The flange joins an air cylinder to the clamp head above it, seals the cylinder and guides the rod. Datum: the cylinder's top face on the bore axis; x rear, z up.

Below: a mouth 26 mm in diameter and 6.5 mm deep, M4 threads at x,y (-9.5,-13) and (9.5,13), and a piston that rises to z -6.3. Above: the head's foot at z 7.5, with a centring seat 21 mm in diameter and 3.5 mm deep and M4 threads at (±21.5,±13). A block on the rod comes down to z 11.5.

On the axis runs a 9.97 mm rod, in a bush 10 x 16 x 8 and a seal 10 x 14 x 2.8. A sensor passes at the rear, from x 15.3 outward and 8.3 mm either side of centre; its inductive face looks forward at z 12 and dislikes metal close by.

Air at 6 bar pulls the cylinder from the head with 295 N. Width limit 35 mm; 1,500 a year.

Everything here must share one axis: cylinder, rod and head. I mill the flange from 6061-T6, with a 25.94 mm spigot below and a 20.94 mm pilot above, and anodise it.

The load is light, 295 / 2 = 148 N on each cylinder screw, so the plate is set by what it holds. The seal and then the bush go in from below in stepped seats, 11.2 mm deep together. Spigot, plate and pilot give 14.9 mm of height for them. The spigot also carries the O-ring groove.

The plate is 52 x 34 mm to reach the head's screws. The two cylinder screws sink into 4.7 mm deep notches, so that their heads stay below the head's foot.

At the rear a cut-out 17.2 mm wide lets the sensor pass. In front of it the top is lowered by 2.5 mm, which takes metal away from the inductive face.

The model, in build123d:

```python
"""Flange."""

from build123d import *

WIDTH = 34  # cylinder, flange, head and sensor, along y
HALF = WIDTH / 2
LEAD = 0.4  # lead-in chamfer of seats and spigots
M4_CLEAR = 4.5
CYL_DEPTH = 30
CYL_CORNER = 1.5
MOUTH_D = 26
CORNER_X, CORNER_Y = 9.5, 13
TIE_SCREWS = [(-CORNER_X, -CORNER_Y), (CORNER_X, CORNER_Y)]
FLANGE_LENGTH, FLANGE_T = 52, 7.5
FLANGE_SCREWS = [(x, y) for x in (-21.5, 21.5) for y in (-CORNER_Y, CORNER_Y)]
NOTCH_W, NOTCH_DEPTH = 8, 4.7  # for the heads of the tie screws
SPIGOT_D, SPIGOT_H = MOUTH_D - 0.06, 4.4
SPIGOT_GROOVE_D, SPIGOT_GROOVE_W, SPIGOT_GROOVE_Z = 23.6, 2, 2  # O-ring 23.5 x 1.5
PILOT_SEAT_D, PILOT_H = 21, 3  # centres the head
PILOT_D = PILOT_SEAT_D - 0.06
ROD_BUSH = (10, 16, 8)  # ISO 2795 sintered bush
ROD_SEAL_D, ROD_SEAL_H, ROD_CLEAR_D = 14, 3.2, 11.5  # seat of a seal 10 x 14 x 2.8
GATE_X, GATE_HALF, GATE_R = CYL_DEPTH / 2, 8.6, 2  # cut-out for the sensor's keel
STEP_X, STEP_HALF, STEP_DEPTH, STEP_R = 11, 6.5, 2.5, 3.5  # keeps the metal away from the sensor's inductive face
BELOW = (Align.CENTER, Align.CENTER, Align.MAX)


def outline(corners):
    """A flat face through corners (x, y) or (x, y, radius)."""
    face = Face(Wire.make_polygon([c[:2] for c in corners]))
    for x, y, r in (c for c in corners if len(c) == 3):
        face = face.fillet_2d(r, [min(face.vertices(), key=lambda v: (v.X - x) ** 2 + (v.Y - y) ** 2)])
    return face if face.normal_at().Z > 0 else -face


def turned(profile):
    """A solid about Z from its half section, corners (radius, z)."""
    return Solid.revolve(Plane.XZ * outline(profile), 360, Axis.Z)


def lead_in(d, size=LEAD):
    """The chamfer at the mouth of a bore, mouth on z = 0."""
    return turned([(0, 0), (d / 2 + size, 0), (d / 2, -size), (0, -size)])


def facing(at, way):
    return Plane(origin=at, z_dir=way).location


def flange_outline():
    x, r = FLANGE_LENGTH / 2, CYL_CORNER
    return outline([(-x, -HALF, r), (x, -HALF, r), (x, -GATE_HALF), (GATE_X, -GATE_HALF, GATE_R), (GATE_X, GATE_HALF, GATE_R),
                    (x, GATE_HALF), (x, HALF, r), (-x, HALF, r)])


def flange_notches():
    with BuildSketch() as notches:
        with Locations(*[(x, y * (1 + NOTCH_W / 2 / CORNER_Y)) for x, y in TIE_SCREWS]):
            SlotCenterToCenter(NOTCH_W, NOTCH_W, rotation=90)
    return notches.sketch


def flange_step():
    out = FLANGE_LENGTH / 2
    return outline([(STEP_X, -STEP_HALF, STEP_R), (out, -STEP_HALF, STEP_R), (out, STEP_HALF, STEP_R), (STEP_X, STEP_HALF, STEP_R)])


spigot, groove, pilot, top = SPIGOT_D / 2, SPIGOT_GROOVE_D / 2, PILOT_D / 2, FLANGE_T + PILOT_H
high, low = -SPIGOT_GROOVE_Z + SPIGOT_GROOVE_W / 2, -SPIGOT_GROOVE_Z - SPIGOT_GROOVE_W / 2
with BuildPart() as part:
    extrude(flange_outline(), FLANGE_T)
    add(turned([(0, 0), (spigot, 0), (spigot, high), (groove, high), (groove, low), (spigot, low), (spigot, LEAD - SPIGOT_H),
                (spigot - LEAD, -SPIGOT_H), (0, -SPIGOT_H)]))
    add(turned([(0, FLANGE_T), (pilot, FLANGE_T), (pilot, top - LEAD), (pilot - LEAD, top), (0, top)]))
    with Locations(facing((0, 0, -SPIGOT_H), (0, 0, -1))):
        Cylinder(ROD_BUSH[1] / 2, ROD_BUSH[2], align=BELOW, mode=Mode.SUBTRACT)
        Cylinder(ROD_SEAL_D / 2, ROD_BUSH[2] + ROD_SEAL_H, align=BELOW, mode=Mode.SUBTRACT)
        add(lead_in(ROD_BUSH[1]), mode=Mode.SUBTRACT)
    with Locations(facing((0, 0, ROD_BUSH[2] - SPIGOT_H), (0, 0, -1))):
        add(lead_in(ROD_SEAL_D), mode=Mode.SUBTRACT)
    Hole(ROD_CLEAR_D / 2)
    extrude(Plane.XY.offset(FLANGE_T) * flange_notches(), -NOTCH_DEPTH, mode=Mode.SUBTRACT)
    extrude(Plane.XY.offset(FLANGE_T) * flange_step(), -STEP_DEPTH, mode=Mode.SUBTRACT)
    with Locations(*FLANGE_SCREWS, *TIE_SCREWS):
        Hole(M4_CLEAR / 2)

result = part.part
```
